This slide raises and turns the crucible of a crystal furnace from below. The datum is the crucible's axis at the foot of its rotary seal; y points to the guides.

- Rotary seal: foot 256 across, four M10 on 232; its 130 sleeve continues downward
- Four guide blocks at x ±155, z 40 and 330, faces at y 165; each has M12 threads on 100 x 80
- Ball nut at y 240: body 63, flange 93 bearing upward at z -10, four M8 on 78
- Motor at y -290, z 0: M10 on 140 x 96; its 55 shaft passes down and shifts ±5 for belt tension
- Travel 700 down, 270 up, ending on faces at z -740 and +360 round the screw
- End switches at x 0, z -680 and +300, faces at y 333, sensing at 4 mm; each answers 10 before its stop
- Belt guard on two M8 at x ±148, y -190, from below
- Two 20 mm water hoses rise at x ±176, y -145, and are tied to the slide at z 15
- Load 10 kN on the axis; drive 40 kN; torque 120 N m
- Air; 30 a year

Crucible and screw stand 240 mm apart, so 10 kN tips the slide with 2.4 kN m. The guide blocks, 290 apart in height, take that as 8.3 kN on each pair.

I cast it in ductile iron from a foam pattern. Thirty a year do not repay a die, and foam needs no draft on the ribs. All seats are then cut in one holding, which keeps seal, screw and guides parallel.

A 40 mm shelf carries seal and motor. A 28 mm back plate, 450 high, takes the blocks, and two 20 mm ribs tie it to the shelf. The motor's hole is 68, which leaves room for the shaft's shift. Two inner block screws lie level with the shelf's top, so 22 mm grooves clear their heads.

The nut sits in a boss 130 high, whose ends meet both stops beside the screw. A small dog on the boss passes the switches.

CAD program (CadQuery, mm):

```python
"""Crucible carriage. Here z = 0 is the shelf's underside, 40 below the foot of the rotary seal."""

import cadquery as cq

CLEAR = {3: 3.4, 4: 4.5, 5: 5.5, 6: 6.6, 8: 9, 10: 11, 12: 13.5, 16: 17.5, 20: 22, 24: 26, 30: 33}  # ISO 273, medium

TIE_PITCH = 32
TIE_HOLE = 11
SWITCH_L = 24
SWITCH_GAP = 4
DOG_H = 30
SHELF_T, SADDLE_Y, SADDLE_H, NUT_BOSS_H = 40, 165, 450, 130
RIB_TIE = (-145, SHELF_T + 15)  # where a hose is tied to each rib of the carriage
SPIN_MOTOR_Y = -290
BED_RAIL_X = 155
LIFT_SCREW_Y = 240
BED_BLOCKS = [(x, SADDLE_H / 2 + z) for x in (-BED_RAIL_X, BED_RAIL_X) for z in (-145, 145)]
SPIN_MOTOR_HOLE = 68
BED_SWITCH_Y = 357
GUIDE_BLOCKS = {35: (70, 138, 55, 50, 72, 8), 45: (120, 140, 60, 100, 80, 12), 65: (170, 290, 90, 142, 110, 16)}

shelf = (
    cq.Workplane("XY", origin=(0, SPIN_MOTOR_Y - 85, 0))
    .box(330, SADDLE_Y - SPIN_MOTOR_Y + 85, SHELF_T, centered=(True, False, False))
    .edges("|Z")
    .fillet(20)
)
saddle = cq.Workplane("XY", origin=(0, SADDLE_Y - 28, 0)).box(440, 28, SADDLE_H, centered=(True, False, False))
nut_boss = (
    cq.Workplane("XY", origin=(0, 145, 0))
    .box(140, 165, NUT_BOSS_H, centered=(True, False, False))
    .edges("|Z")
    .fillet(15)
)
# the dog that passes the end switches
dog = cq.Workplane("XY", origin=(0, 310, NUT_BOSS_H / 2)).box(
    30, BED_SWITCH_Y - SWITCH_L - SWITCH_GAP - 310, DOG_H, centered=(True, False, True)
)
body = shelf.union(saddle).union(nut_boss).union(dog)

for x in (-165, 145):
    rib = (
        cq.Workplane("YZ", origin=(x, 0, 0))
        .polyline([(-200, SHELF_T), (SADDLE_Y - 28, SHELF_T), (SADDLE_Y - 28, SADDLE_H - 30)])
        .close()
        .extrude(20)
    )
    body = body.union(rib)

# shelf
body = (
    body.cut(cq.Workplane("XY").circle(150 / 2).extrude(SHELF_T))
    .cut(
        cq.Workplane("XY", origin=(0, 0, 12))
        .polarArray(232 / 2, 45, 360, 4)
        .circle(10 / 2)
        .extrude(SHELF_T - 12)
    )
    .cut(cq.Workplane("XY", origin=(0, SPIN_MOTOR_Y, 0)).circle(SPIN_MOTOR_HOLE / 2).extrude(SHELF_T))
    .cut(
        cq.Workplane("XY", origin=(0, SPIN_MOTOR_Y, 12))
        .rarray(140, 96, 2, 2)
        .circle(10 / 2)
        .extrude(SHELF_T - 12)
    )
    .cut(cq.Workplane("XY").pushPoints([(-148, -190), (148, -190)]).circle(8 / 2).extrude(27))
)

# lift nut
body = (
    body.cut(cq.Workplane("XY", origin=(0, LIFT_SCREW_Y, 0)).circle(63.1 / 2).extrude(NUT_BOSS_H))
    .cut(cq.Workplane("XY", origin=(0, LIFT_SCREW_Y, 0)).circle(100 / 2).extrude(30))
    .cut(
        cq.Workplane("XY", origin=(0, LIFT_SCREW_Y, 30))
        .polarArray(78 / 2, 45, 360, 4)
        .circle(8 / 2)
        .extrude(54 - 30)
    )
)

# guide blocks on the saddle, with room for the lower screws in the shelf
u, v = GUIDE_BLOCKS[45][3:5]
block_holes = [(x + i * u / 2, z + j * v / 2) for x, z in BED_BLOCKS for i in (-1, 1) for j in (-1, 1)]
body = body.cut(
    cq.Workplane("XZ", origin=(0, SADDLE_Y, 0)).pushPoints(block_holes).circle(CLEAR[12] / 2).extrude(28)
).cut(
    cq.Workplane("XZ", origin=(0, SADDLE_Y - 28, 0))
    .pushPoints([(50 - BED_RAIL_X, SHELF_T), (BED_RAIL_X - 50, SHELF_T)])
    .circle(22 / 2)
    .extrude(SADDLE_Y - 28 - 60)
)

# hose ties
body = body.cut(
    cq.Workplane("YZ", origin=(-165, 0, 0))
    .pushPoints([(RIB_TIE[0] - TIE_PITCH / 2, RIB_TIE[1]), (RIB_TIE[0] + TIE_PITCH / 2, RIB_TIE[1])])
    .circle(TIE_HOLE / 2)
    .extrude(330)
)

result = body
```
